Under the wafer of a die bonder, an ejector stem rises 10 mm to the tape and sinks again. This part guides the stem and carries its air cylinder. The datum is the stem's axis at the machine's deck; angles count from the cylinder's side.

- Deck: a well of 130 mm diameter, with M5 threads on a 146 mm circle at 60°, 180° and 300°.
- Stem: 16 mm diameter, running in two sintered bushes 16 x 20 x 16 mm.
- Cylinder: 29 mm square, hanging in the well with its back at deck level, 42 mm from the axis. It has two M4 threads, 10 mm off its middle both ways, on a diagonal. It pushes with 100 N.
- From 28 mm above the deck a moving plate leaves 31 mm of radius free. From 50 mm up the rail carriages on that plate leave 29 mm. From 79 mm up a turning ring leaves only 11 mm.
- One per machine, 300 a year.

The cylinder pushes 42 mm beside the stem and so tries to tilt it. The remedy is a long guide. A sleeve 72 mm high holds a bush at each end, with 56 mm between their middles, and each takes 100 x 42 / 56 = 75 N. The sleeve cannot go much higher, because the turning ring passes from 79 mm up.

Both bushes are pressed into one straight bore, so they line up without adjustment. The bore is 20 H7, measured after anodising. Sintered bushes are made 0.03 to 0.06 mm over 20 mm to suit it, and in a bore up to 0.02 mm over size they still grip by 0.01 to 0.06 mm. A bore of 19.97 mm would squeeze them by 0.06 to 0.09 mm, and they could close on the stem. The sleeve is 40 mm outside, which leaves a 10 mm wall, 11 mm to the moving plate and 9 mm to its carriages.

A flange of 160 mm diameter and 10 mm thickness covers the well. Its three M5 screws stand on the rim of deck around it, and two M4 screws hold the cylinder from above. The tallest heads end at 15 mm, under the plate at 28 mm.

Flange and sleeve are round about one axis, so the part is turned from 6061 in one piece, then drilled and black anodised.

CAD program (build123d, mm):

```python
"""Ejector stand."""

import math
from build123d import *

UP = (0, 0, 1)
FRONT = (0, -1, 0)
DOWN = (0, 0, -1)
HERE = Location()
CAP = "ISO4762"
SUNK = "ISO10642"
CLEARANCE = {2: 2.4, 3: 3.4, 4: 4.5, 5: 5.5, 6: 6.6, 8: 9, 10: 11, 12: 13.5}
CAP_HEAD = {2: 3.8, 3: 5.5, 4: 7, 5: 8.5, 6: 10, 8: 13, 10: 16, 12: 18}


def facing(point, way, x=None):
    """The place at point whose z axis runs along way."""
    return Location(Plane(point, z_dir=way, x_dir=x))


def polar(radius, angle, about=(0, 0)):
    return (about[0] + radius * math.cos(math.radians(angle)), about[1] + radius * math.sin(math.radians(angle)))


def circle(d, angles, z):
    return [(*polar(d / 2, angle), z) for angle in angles]


class Screws:
    """One screwed joint. The heads bear at seats, sink under the face; grip is the thickness that they clamp. On moving bodies they are set in thread locker."""

    def __init__(self, size, length, grip, seats, sink, head):
        self.size, self.length, self.grip, self.seats, self.sink, self.head = size, length, grip, seats, sink, head

    def at(self, *places):
        return Screws(self.size, self.length, self.grip, tuple(place * seat for place in places for seat in self.seats), self.sink, self.head)


def screws(size, length, grip, way, points, sink=0, head=CAP):
    return Screws(size, length, grip, tuple(facing(point, way) * Pos(0, 0, -sink) for point in points), sink, head)


CYLINDER_L = 32
CYLINDER_HOLES = ((-10, -10), (10, 10))


def cylinder_screws(length, plate, front=False, sink=0):
    z, way = (CYLINDER_L + plate, UP) if front else (-plate, DOWN)
    return screws(4, length, plate - sink, way, [(x, y, z) for x, y in CYLINDER_HOLES], sink=sink)


EJECTOR_STEM_D = 16
EJECTOR_FLANGE = (160, 10)
EJECTOR_SLEEVE = (40, 72)
EJECTOR_SCREWS = screws(5, 20, EJECTOR_FLANGE[1], UP, circle(146, range(60, 360, 120), EJECTOR_FLANGE[1]))
EJECTOR_LIFT_AT = facing((42, 0, 0), DOWN, FRONT)


def outline(points):
    """A sketch through (u, v) or (u, v, corner radius)."""
    with BuildSketch() as sketch:
        with BuildLine():
            Polyline(*(point[:2] for point in points), close=True)
        make_face()
        for u, v, r in (point for point in points if len(point) == 3):
            fillet(sketch.vertices().sort_by_distance((u, v, 0))[0], r)
    return sketch.sketch


def turned(points, at=HERE, mode=Mode.ADD):
    """A profile of (diameter, z) or (diameter, z, corner radius), revolved about the z axis of at."""
    profile = at * (Plane.XZ * outline([(d / 2, *rest) for d, *rest in points]))
    revolve(profile, Axis(at.position, Plane(at).z_dir), mode=mode)


def drill(*joints, at=HERE):
    """Clearance holes, counterbores and countersinks for these screws, in a piece that lies at at."""
    tools = []
    for s in joints:
        for seat in s.seats:
            plane, d = Plane(at.inverse() * seat), CLEARANCE[s.size]
            tools.append(Solid.make_cylinder(d / 2, s.grip, plane.offset(-s.grip)))
            if s.sink:
                tools.append(Solid.make_cylinder((CAP_HEAD[s.size] + (1 if s.size > 3 else 0.5)) / 2, s.sink, plane))
            if s.head == SUNK:
                deep = 1.12 * s.size - d / 2
                tools.append(Solid.make_cone(d / 2, 1.12 * s.size, deep, plane.offset(-deep)))
    add(tools, mode=Mode.SUBTRACT)


(wide, thick), (sleeve, high), seat = EJECTOR_FLANGE, EJECTOR_SLEEVE, EJECTOR_STEM_D + 4  # the seat is H7 after anodising; the bushes are made oversize to grip in it
with BuildPart() as stand:
    turned([(seat, 0), (wide, 0), (wide, thick), (sleeve, thick, 3), (sleeve, high), (seat, high)])
    drill(EJECTOR_SCREWS, cylinder_screws(16, thick).at(EJECTOR_LIFT_AT))

result = stand.part
```
